Instrument panels in a laboratory machine's low bay need something to screw to, at each side, front and rear.

- The bay is 491 clear between two welded steel posts. Sill top is height 0; the rail above begins at 703.8.
- Panels follow EIA-310: two columns of M5 screws 465 apart, so 13 from each post's face.
- There are 15 units of 44.45, the first starting at height 23.9. Each has screws at 6.35, 22.225 and 38.1 above its start.
- Shelves 448 wide must pass between the two sides, which leaves 21.5 from each post.
- Heaviest panel: 12 kg, centred 145 behind its face, on four screws 57 apart in height.
- Dry indoor air; panels are changed now and then.
- 80 a year.

The hole pattern is given, so what remains is a strip that holds threads and joins the post. I use S235 flat bar, 20 × 5, sawn to 699.8, which leaves 2 mm at each end for fitting between sill and upper rail. It welds to the steel post along its edge.

The hole line lies 13 from the welded edge and 7 from the free one. At 20 wide, the rail leaves 1.5 mm beside a shelf.

All 45 holes are tapped M5 through the bar, so a panel can go at any unit without loose nuts. The heaviest panel pulls with 12 × 9.81 × 0.145 / 0.057 = 300 N on its lower pair, or 150 N a screw, as the weight behind the face presses the panel's top against the rail. Five millimetres of steel gives more than six turns of thread. The threads are masked when the frame is coated.

CAD program (OpenSCAD, mm):

```openscad
// Low rack rail.

$fn = 96;

TUBE = 38.1;
BAY = 491;
FRAME_Z = 130;
BENCH_Z = 910;
SILL_Z = FRAME_Z + TUBE;
LINTEL_Z = BENCH_Z - TUBE;
U = 44.45;
RACK_HOLES = 465;
UNIT_HOLES = [6.35, 22.225, 38.1];
RAIL_W = 20;
RAIL_T = 5;
LOW_ROW = [192, 17];
LOW_BAY_UNITS = 15;

// Each row is [start, units].
module rack_rail(top, rows) {
    difference() {
        translate([(BAY - RACK_HOLES - RAIL_W) / 2 - RAIL_W / 2, -RAIL_T / 2, 2])
            cube([RAIL_W, RAIL_T, top - SILL_Z - 4]);

        for (row = rows, k = [0 : row[1] - 1], step = UNIT_HOLES)
            translate([0, 0, row[0] - SILL_Z + k * U + step])
                rotate([90, 0, 0])
                    cylinder(d = 5, h = 2 * RAIL_T, center = true);
    }
}

rack_rail(LINTEL_Z, [[LOW_ROW[0], LOW_BAY_UNITS]]);
```
